Clippings gather in the corner between a mower's tail deck and the chassis wall in front of it. A dark, slotted slope should fill that corner. Datum: the ground under the rear axle; x forward, y left, z up, mm.

- Tail deck: level at z 67, 2.8 thick, flat between y ±62. Its front edge is at x -103; the gap from there to the chassis wall is open down to the ground. It has 4.5 holes at (-114, ±44) for 3.9 x 13 screws from below.
- A finger pocket in the deck begins at x -160.
- Chassis wall: from x -99 forward.
- A hand reaches for the carrying handle above, so stay under z 100.
- Load: a hose jet.
- Sun, rain and wet grass; no paint.
- The mould should need no slides.
- 20,000 a year.

A hollow wedge fills the corner. It is 110 mm wide and 39 mm deep at its foot, and its back stands 6 mm clear of the chassis wall. The sloping face rises 25 mm over 25 mm, steep enough for clippings to be rinsed off, and ends at z 92, below the hand.

Five slots, 9 mm wide at 16 mm pitch, open the slope. They are cut straight up and not square to the face, so the two halves of the mould meet in them and no slide is needed.

With a closed back wall, clippings washed through the slots would stay inside, and water could stand 5 mm deep on the deck, up to the slots' lowest edge at z 72. So the back wall has an opening at its foot, 70 mm wide and 8 mm high, midway between the posts. A hose jet through the slots flushes the hollow into the gap before the chassis wall. The opening is open at the foot, so it needs no slide either.

The load is slight, and a 2 mm wall of ASA is enough. Injection moulded in black, it keeps its colour in the sun. Two posts inside reach down to the deck and take the screws from below, so none shows from above.

The part in build123d (millimetres):

```python
"""Tail grille."""

import math
from build123d import *

DRAFT = 1
SIDES = (1, -1)  # left, right
SUB = Mode.SUBTRACT
BOSS4 = 8.5
PILOT4 = 3.1
TUB_TAIL = -100
TAIL_X = TUB_TAIL - 3
TAIL_DECK_Z = 67
GRILLE_X, GRILLE_Y, GRILLE_TOP, GRILLE_SLOTS, GRILLE_PITCH, GRILLE_SCREW = -144, 55, 92, 5, 16, (-114, 44)
OUTLET_W, OUTLET_H = 70, 8  # at the foot of the back wall


def both(points):
    return [(p[0], side * p[1], *p[2:]) for p in points for side in SIDES]


def slope(degrees):
    return math.tan(math.radians(degrees))


def rect(x0, x1, y0, y1, r=0):
    with BuildSketch() as sketch:
        with Locations(((x0 + x1) / 2, (y0 + y1) / 2)):
            RectangleRounded(abs(x1 - x0), abs(y1 - y0), r) if r else Rectangle(abs(x1 - x0), abs(y1 - y0))
    return sketch.sketch


def patch(at, length, width, r=0):
    return rect(at[0] - length / 2, at[0] + length / 2, at[1] - width / 2, at[1] + width / 2, r)


def drafted(sketch, z0, z1, draft=DRAFT, on=Plane.XY):
    """The sketch (or several) extruded from z0 to z1, narrowing by the draft."""
    faces, rise = [f for s in (sketch if isinstance(sketch, list) else [sketch]) for f in s.faces()], (0, 0, abs(z1 - z0))
    solids = [Solid.extrude(f, rise) for f in faces]
    solids = [s.draft(s.faces().filter_by(lambda f: abs(f.normal_at().Z) < 0.5), Plane.XY, draft) for s in solids] if draft else solids
    return [on.offset(z0).location * (s if z1 > z0 else s.mirror(Plane.XY)) for s in solids]


def pad(sketch, z0, z1, draft=DRAFT, mode=Mode.ADD, on=Plane.XY):
    add(drafted(sketch, z0, z1, draft, on), mode=mode)


def cones(points, d, z0, z1, draft=DRAFT, on=Plane.XY):
    """Round posts from z0 to z1, d across at z1 and thicker toward z0 by the draft."""
    h, places = abs(z1 - z0), [on.location * Plane((p[0], p[1], z0), z_dir=(0, 0, z1 - z0)).location for p in points]
    return [at * (Solid.make_cone(d / 2 + h * slope(draft), d / 2, h) if draft else Solid.make_cylinder(d / 2, h)) for at in places]


def posts(points, d, z0, z1, draft=DRAFT, on=Plane.XY):
    add(cones(points, d, z0, z1, draft, on))


def holes(points, d, z0, z1, draft=0, on=Plane.XY):
    add(cones(points, d, z0, z1, draft, on), mode=SUB)


def corners(part, inside=True):
    """The edges where two faces meet in a sharp inside corner, or in an outside one."""
    first, found = {}, ShapeList()
    for face in part.faces():
        for edge in face.edges():
            if edge in first:
                a, b = face.normal_at(edge @ 0.5), first[edge].normal_at(edge @ 0.5)
                if a.get_angle(b) > 25 and (a.cross(b).dot(edge % 0.5) < 0) == inside:
                    found.append(edge)
            first[edge] = face
    return found


def grille_body(depth=0):
    with BuildPart() as body:
        for z, x, y in ((TAIL_DECK_Z - bool(depth), GRILLE_X + 1.4 * depth - bool(depth), GRILLE_Y), (GRILLE_TOP - depth, GRILLE_X + 25 + depth / 2, GRILLE_Y - 2)):
            with BuildSketch(Plane.XY.offset(z)):
                add(rect(x, TAIL_X - 2 - depth - (z - TAIL_DECK_Z) * slope(2), depth - y, y - depth, 3.5 - depth))
        loft(ruled=True)
    return body.part


with BuildPart() as grille:
    add(grille_body())
    add(grille_body(2), mode=SUB)
    fillet(corners(grille.part), 1)
    pad([patch((GRILLE_X + 13.5, (k - (GRILLE_SLOTS - 1) / 2) * GRILLE_PITCH), 17, 9, 4.2) for k in range(GRILLE_SLOTS)], TAIL_DECK_Z, GRILLE_TOP, 0, SUB)
    pad(rect(TAIL_X - 6, TAIL_X, -OUTLET_W / 2, OUTLET_W / 2), TAIL_DECK_Z, TAIL_DECK_Z + OUTLET_H, 4, SUB)  # lets clippings and water out; the mould's halves shut on each other here
    posts(both([GRILLE_SCREW]), BOSS4 - 0.5, GRILLE_TOP - 1, TAIL_DECK_Z, 0.5)
    holes(both([GRILLE_SCREW]), PILOT4 - 0.3, TAIL_DECK_Z, GRILLE_TOP - 2, 0.5)

result = grille.part
```
